A bracket is needed to carry the left end of a pool robot's brush from the inside of its side panel. A mirrored one will carry the driven end, where a jammed brush pushes with 210 N, so size it for that.

Take the brush's axis as datum; it runs 34 mm above the floor. The panel's inner face is 154 mm from the robot's middle and the chassis wall beside the bracket reaches 129.2 mm. The bearing is a pressed-in sleeve, 17.2 mm across at its flange and 15 mm long, which narrows from there by 0.6° a side; the flange must face the brush at 132 mm from the middle. Two 4.2 × 16 screws come through the 3 mm panel, at 4.3 mm ahead and 20.4 mm above the axis, and at 2.2 mm behind and 50.9 mm above it. Round each is a collar, 8 mm in bore and 3.5 mm high. It works in chlorinated water. Make 50,000 a year.

Both screws lie above the bearing, so the bracket is a lever. A level push of 210 N at the axis puts about 210 × 50.9/30.5 = 350 N on the lower screw's boss. The boss is 7.8 mm across and fits the panel's collar, which takes this force. Its section round the pilot hole is 38 mm², so the shear is about 9 MPa, fair for PP in a rare jam.

Bending rules out plain bosses. Each would stand free for 18 mm from the arm's floor to the middle of the collar. On the lower one's root, with a section modulus of 53 mm³, 350 × 18 = 6300 N·mm would make about 120 MPa, and PP yields at about 30. The upper one, with 140 N, would come to about 47 MPa. So each boss has ribs, 1.3 mm thick at the foot, forward and rearward to the arm's walls. They run from the floor to 4 mm short of the panel, which leaves 0.5 mm to the collar. Little over 2 mm stands free, and the lower boss bends at about 17 MPa.

The body is an arm that wraps the bearing with a 17 mm radius and the upper screw with 10.5 mm. It is 22 mm deep but hollow, with walls of about 2.2 mm, and opens toward the panel so that the mould's core draws out that way.

Inside, a 21 mm boss holds the sleeve over its full 15 mm, with a chamfer to start it. The arm's sides lean 4°, and its edge on the brush's side is rounded.

The part in CadQuery (millimetres):

```python
"""Left brush holder.

x runs outward from the robot's middle, y rearward from the front axle, z up from the floor; the brush's axis lies at y = -14.2, z = 34.1.
"""

from math import acos, atan2, cos, hypot, pi, radians, sin, tan
import cadquery as cq

X = cq.Vector(1, 0, 0)
RIB_DRAFT = 0.6
LARGE = (4.2, 3.3, 4.7, 8.6)
TRACK_PITCH = 9.4  # as fitted, in the middle of the track's back, about which it bends
FRONT_TEETH = 41
TRACK_BACK = 3.5
TREAD_HEIGHT = 3
FRONT_PITCH_R = FRONT_TEETH * TRACK_PITCH / (2 * pi)
FRONT_R = FRONT_PITCH_R - TRACK_BACK / 2
FRONT_AXLE = (0, FRONT_R + TRACK_BACK + TREAD_HEIGHT)
MODULE = 2
PINION_TEETH = 13
RING_TEETH = 48
GEAR_CENTRES = MODULE * (RING_TEETH - PINION_TEETH) / 2
BRUSH_ANGLE = 246  # round the front axle, from rearward toward up
BRUSH_AXLE = (GEAR_CENTRES * cos(radians(BRUSH_ANGLE)), FRONT_AXLE[1] + GEAR_CENTRES * sin(radians(BRUSH_ANGLE)))
TUB_WALL = 3
PANEL_IN = 157 - TUB_WALL
HOLDER_X, HOLDER_EYE, HOLDER_BOSS, HOLDER_SCREWS = 132, 17, 7.8, [(-18.5, 54.5), (-12, 85)]
BRUSH_BUSH_D = 17
BRUSH_BUSH_LENGTH = 15


def peg(at, d, length, way=X, draft=RIB_DRAFT):
    """A round boss, or the core pin of a hole: d across where it starts, narrowing by the draft."""
    return cq.Solid.makeCone(d / 2, d / 2 - length * tan(radians(draft)), length, cq.Vector(at), way)


def pilot(at, screw, depth, way=X):
    """The cored hole in which a screw forms its thread."""
    return peg(cq.Vector(at) - way * 0.01, screw[1] + 0.15, depth, way)


def lead_in(at, d, way=X, size=0.5):
    """The chamfer at the mouth of a bore that runs along way."""
    return peg(cq.Vector(at) - way * 0.01, d + 2 * size, 2 * size, way, 45)


def round_both(workplane, a, b, ra, rb):
    """The outline that wraps two circles."""
    way = atan2(b[1] - a[1], b[0] - a[0])
    lean = acos((ra - rb) / hypot(b[0] - a[0], b[1] - a[1]))

    def on(centre, r, angle):
        return centre[0] + r * cos(angle), centre[1] + r * sin(angle)

    return (
        workplane.moveTo(*on(a, ra, way - lean))
        .lineTo(*on(b, rb, way - lean))
        .threePointArc(on(b, rb, way), on(b, rb, way + lean))
        .lineTo(*on(a, ra, way + lean))
        .threePointArc(on(a, ra, way + pi), on(a, ra, way - lean))
        .close()
    )


def holder_body(inset=0.0):
    """An arm from the brush's end up to its upper screw."""
    start, end = PANEL_IN + inset / 10, HOLDER_X + inset
    return (
        round_both(cq.Workplane("YZ", origin=(start, 0, 0)), BRUSH_AXLE, HOLDER_SCREWS[1], HOLDER_EYE - inset, 10.5 - inset)
        .extrude(end - start, taper=4)
        .faces("<X")
        .edges()
        .fillet(2.8 - inset)
    )


def holder_bore():
    return peg((HOLDER_X - 0.01, *BRUSH_AXLE), BRUSH_BUSH_D, BRUSH_BUSH_LENGTH + 0.02)


def holder_ribs():
    """They tie each screw's boss to the arm's walls, forward and rearward, and end short of the panel's collars."""
    return (
        cq.Workplane("YZ", origin=(HOLDER_X + 2, 0, 0))
        .pushPoints(HOLDER_SCREWS)
        .rect(40, 1.3)
        .extrude(PANEL_IN - 4 - (HOLDER_X + 2), taper=RIB_DRAFT)
    )


holder = (
    holder_body()
    .cut(holder_body(2.2).cut(holder_ribs()))  # the room inside, from wall to wall, leaves the ribs standing
    .union(peg((HOLDER_X + 1, *BRUSH_AXLE), BRUSH_BUSH_D + 4, BRUSH_BUSH_LENGTH - 1))
    .cut(holder_bore())
    .cut(lead_in((HOLDER_X, *BRUSH_AXLE), BRUSH_BUSH_D))
)
for y, z in HOLDER_SCREWS:
    holder = holder.union(peg((PANEL_IN, y, z), HOLDER_BOSS, PANEL_IN - HOLDER_X - 1, -X, -RIB_DRAFT))
for y, z in HOLDER_SCREWS:
    holder = holder.cut(pilot((PANEL_IN, y, z), LARGE, PANEL_IN - HOLDER_X - 2, -X))

result = holder
```
